House a satellite receiver at the tail of a camera drone. The receiver is 18 × 18 mm and 4.5 mm high. Its aerial faces up and its plug is on the underside.

The housing hangs between two fixed cheeks 25 mm apart, each 4 mm thick. Measured from the pivot axis, each has a 2.4 mm hole at the pivot and a curved 2.4 mm slot at 10 mm radius behind it. The housing is set by hand to any angle from 14° to 50°, rear end down, then held by screws. A fixed wall stands 4.5 mm ahead of the pivot.

It must let the satellite signal through, and the housing should come out without disturbing the cheeks' mounting. Weather is dry. We build 200 a year.

Radio has to pass, so metal is out. PA12 is transparent enough, and powder printing forms the inner pocket without cores.

The body is 24.6 mm wide. If it filled the 25 mm between the cheeks it would have no play, and a powder print can come out 0.3 mm too wide, so the housing could jam when it is turned or drawn out. At 24.6 mm even such a print leaves 0.1 mm, and the screws draw cheek and side wall together. The receiver slides in from the front into a slot 18.4 mm wide and 4.7 mm high, and rests on a ledge 2.2 mm wide along each side, where glue holds it. Between the ledges the floor is open, so its plug is reached from below. This opening runs out through the front at its full width of 14 mm, because a plug that stands out below the receiver could not pass a bar there, even one 1.8 mm thick. The roof and the rear wall join the two sides. Over the aerial the roof is only 1.5 mm thick, between two higher rails.

Below the ledges the side walls are 5.3 mm thick. They have 1.7 mm pilot holes at the pivot and 10 mm behind it, so a 9.5 mm thread-forming screw that passes a 4 mm cheek bites along the whole wall, and its tip stands 0.2 mm into the opening.

The lower front corner lies 4.2 mm from the pivot and so clears the wall at every angle. A rib at the rear gives the thumb a hold for setting.

CAD program (CadQuery, mm):

```python
"""Satellite pod. The receiver slides in from the front, and its plug is reached from below; the origin is the pivot."""

import cadquery as cq

PILOT = 1.7  # for 2.2 thread-forming screws
GPS_W = 24.6  # 0.4 less than the gap between the cheeks, so that the housing turns and comes out
GPS_LOCK = 10
LOW = (True, True, False)


def whole(half):
    """A symmetric outline from its right half."""
    return [*half, *[(-p[0], *p[1:]) for p in reversed(half)]]


pod = (
    cq.Workplane("YZ")
    .polyline([(3, -3), (3, 9.5), (0.5, 12), (-16.5, 12), (-19, 9.5), (-19, 3.5), (-12.5, -3)])
    .close()
    .extrude(GPS_W / 2, both=True)
)
# between the top rails
pod = pod.cut(cq.Workplane(origin=(0, -11, 10.5)).box(17, 22, 3, centered=LOW))

# scallops in the rails
for side in (1, -1):
    pod = pod.cut(
        cq.Workplane("XZ", origin=(0, -5, 12))
        .polyline([(side * GPS_W / 2, -4), (side * GPS_W / 2, 0), (side * (GPS_W / 2 - 2.5), 0)])
        .close()
        .extrude(8)
    )

# thumb rib
pod = pod.union(
    cq.Workplane("XY", origin=(0, 0, 3.5))
    .polyline(whole([(5.5, -18), (5.5, -19), (4, -21)]))
    .close()
    .extrude(6)
)

# open at the front, where the receiver's plug passes
pod = pod.cut(cq.Workplane(origin=(0, -6, -3)).box(14, 22.4, 12, centered=LOW))
pod = pod.cut(cq.Workplane(origin=(0, -6, 4.3)).box(18.4, 22.4, 4.7, centered=LOW))

pod = pod.cut(
    cq.Workplane("YZ")
    .pushPoints([(0, 0), (-GPS_LOCK, 0)])
    .circle(PILOT / 2)
    .extrude(GPS_W, both=True)
)

result = pod
```
